- Seals a drone's removable cover to its electronics housing, against pesticide mist and hosing.
- The housing's rim is flat and 3 mm wide. From the centre, the corners of its outer edge lie at (±59, ±171), (±141, ±89) and (±127, 0) mm, rounded to 7 mm.
- The cover's edge faces the rim. Eight screw posts inside set the gap between them at 2.6 mm, whatever the screws' torque.
- The cover comes off for service, and the seal should stay behind on the housing.
- The two plastic edges are mouldings and won't be perfectly flat.
- Quantity: 2,000 a year.

The gap is fixed by the posts, so the seal must be soft enough to fill it without bowing the cover between screws. Closed-cell foam does that and doesn't soak up spray. I take 4 mm thickness. Squeezed to 2.6 mm it gives up 35%, which leaves it pressing where the mouldings dip.

The ring follows the rim's outer edge and is 4 mm wide, so it covers the 3 mm rim and overhangs it by 1 mm inside. It is cut in one closed piece. A strip laid round the rim would leave a butt joint, and that is where water would enter.

Self-adhesive sheet lets the ring stay on the housing when the cover is lifted. A die cuts the whole outline, waist included, in one stroke.

The model, in CadQuery:

```python
"""Canopy gasket."""

import cadquery as cq

PLAN = [(59, -171), (141, -89), (127, 0), (141, 89), (59, 171)]  # right half of the rim
PLAN_R = 7
GASKET_T = 4
GASKET_W = 4


def mirrored(half):
    """A right half, completed about x = 0."""
    return [*half, *((-x, y) for x, y in half[::-1] if x)]


def drawn_in(corners, inset):
    """A counterclockwise polygon's corners, with every side moved inward by inset."""
    up = cq.Vector(0, 0, 1)
    points = []
    for before, corner, after in zip([corners[-1], *corners], corners, [*corners[1:], corners[0]]):
        a, b = (up.cross(cq.Vector(*q) - cq.Vector(*p)).normalized() for p, q in ((before, corner), (corner, after)))
        point = cq.Vector(*corner) + (a + b) * (inset / (1 + a.dot(b)))
        points.append((point.x, point.y))
    return points


def plan(inset):
    """The body's outline, drawn in by inset, as thick as the gasket."""
    return (
        cq.Workplane("XY")
        .polyline(drawn_in(mirrored(PLAN), inset))
        .close()
        .extrude(GASKET_T)
        .edges("|Z")
        .fillet(max(PLAN_R - inset, 2))
    )


# self-adhesive closed-cell foam
result = plan(0).cut(plan(GASKET_W))
```
